A thigh frame ends just above the knee in an open rectangular tube. Design the fitting that closes it and gives a later knee support somewhere to hang.

From the tube's lower end:
- The tube is 20 mm fore and aft, 12 mm across, with a 1 mm wall. Two 4.5 mm holes run across it, 6 and 15 mm up.
- A sliding cuff comes down to 22 mm above the end; stay below it.
- The knee support's pin is 8 mm, runs across the leg and sits 15 mm below the end.
- It pulls along the thigh with up to 100 N.
- The inner side faces the leg, so no loose nuts there, and all screws are driven from outside.
- Sweat, knocks against racks. Two per product, 400 a year.

With 100 N to carry, handling and knocks set the sizes. The lug is milled from 6061-T6 and anodised. A fork 12.35 mm wide slips over the tube, with cheeks about 4.3 mm thick that reach 21 mm up, just short of the cuff. The fork's floor has 3.1 mm corner radii for the cutter and lies 3.1 mm below the tube, so the tube's square end clears them. But the fork is open fore and aft, so the lug alone would leave a slit 3.1 mm high there and not close the tube. Silicone sealant closes it: before the lug is pushed on, a bead 5 mm high is laid across the fork's floor at the front edge and another at the rear, and the tube's end sinks into them. A 3 mm rod, pushed through the rear bead while it is soft, clears a gap that lets sweat out. The sealant is a neutral-curing one, as the kind that gives off acetic acid attacks aluminium.

Two M4 screws go in from outside. The outer cheek has 4.5 mm clearance holes with a shallow 8.2 mm seat for the heads; the inner cheek is threaded, so no nut faces the leg.

Below the fork the lug narrows to an eye 6 mm thick and 20 mm wide, through 4.5 mm fillets. Its hole is 8.2 mm wide: at 8 mm it would be no wider than the pin, and anodising would narrow it further, so the pin would have no play. Beside the hole, 11.8 x 6 mm of metal takes the pull at 1.4 MPa. The eye's lower corners are rounded to 9 mm so that they don't catch trousers.

The model, in CadQuery:

```python
"""Knee lug. Caps the thigh tube, here called the bar, and offers its eye to a knee section.
y counts up from the thigh's hinge pin, so the tube's lower end is at y = -390; x runs fore and aft, z outward from the leg."""

import cadquery as cq

CLEAR = {2.5: 2.9, 3: 3.4, 4: 4.5}
BAR_W = 20
BAR_T = 12
BAR_END = -390
LUG_SCREWS = (-375, -384)
STOP_SINK_D = 8.2
LUG_TOP, LUG_CHEEK, LUG_SINK, LUG_EYE_Y, LUG_EYE_D, LUG_EYE_T = -369, 4.5, 0.8, -404, 8.2, 6  # the eye gives an 8 mm pin its play


def even(points):
    """Points of one half, and those of the other half after them."""
    return [*points, *((-x, y) for x, y in points[::-1] if x)]


ALONG_PIN = cq.Plane(origin=(0, 0, 0), xDir=(0, 0, 1), normal=(-1, 0, 0))
LUG_HALF, LUG_ROOT_R, LUG_PLAY = BAR_T / 2 + LUG_CHEEK, 3.1, 0.35

side = even([(LUG_EYE_T / 2, LUG_EYE_Y - BAR_W / 2), (LUG_EYE_T / 2, BAR_END - 9.5), (LUG_HALF, BAR_END - 4), (LUG_HALF, LUG_TOP - 2), (LUG_HALF - 2, LUG_TOP)])

# the fork; sealant closes the slit that it leaves under the tube
fork = (
    cq.Workplane(ALONG_PIN)
    .center(0, BAR_END - LUG_ROOT_R + 20)
    .rect(BAR_T + LUG_PLAY, 40)
    .extrude(BAR_W / 2, both=True)
    .edges("|X")
    .fillet(LUG_ROOT_R)
)

lug = (
    cq.Workplane(ALONG_PIN)
    .polyline(side)
    .close()
    .extrude(BAR_W / 2, both=True)
    .edges("|X")
    .filter(lambda e: abs(e.Center().y - (BAR_END - 9.5)) < 0.01)
    .fillet(4.5)
    .cut(fork)
    .faces("<Y")
    .edges("|Z")
    .fillet(BAR_W / 2 - 1)
)

screws = [(0, y) for y in LUG_SCREWS]
lug = (
    lug.copyWorkplane(cq.Workplane("XY", origin=(0, 0, LUG_HALF)))
    .pushPoints([(0, LUG_EYE_Y - 1)])
    .hole(LUG_EYE_D)
    .pushPoints(screws)
    .hole(4)
    .pushPoints(screws)
    .cboreHole(CLEAR[4], STOP_SINK_D, LUG_SINK, LUG_HALF)
)

result = lug
```
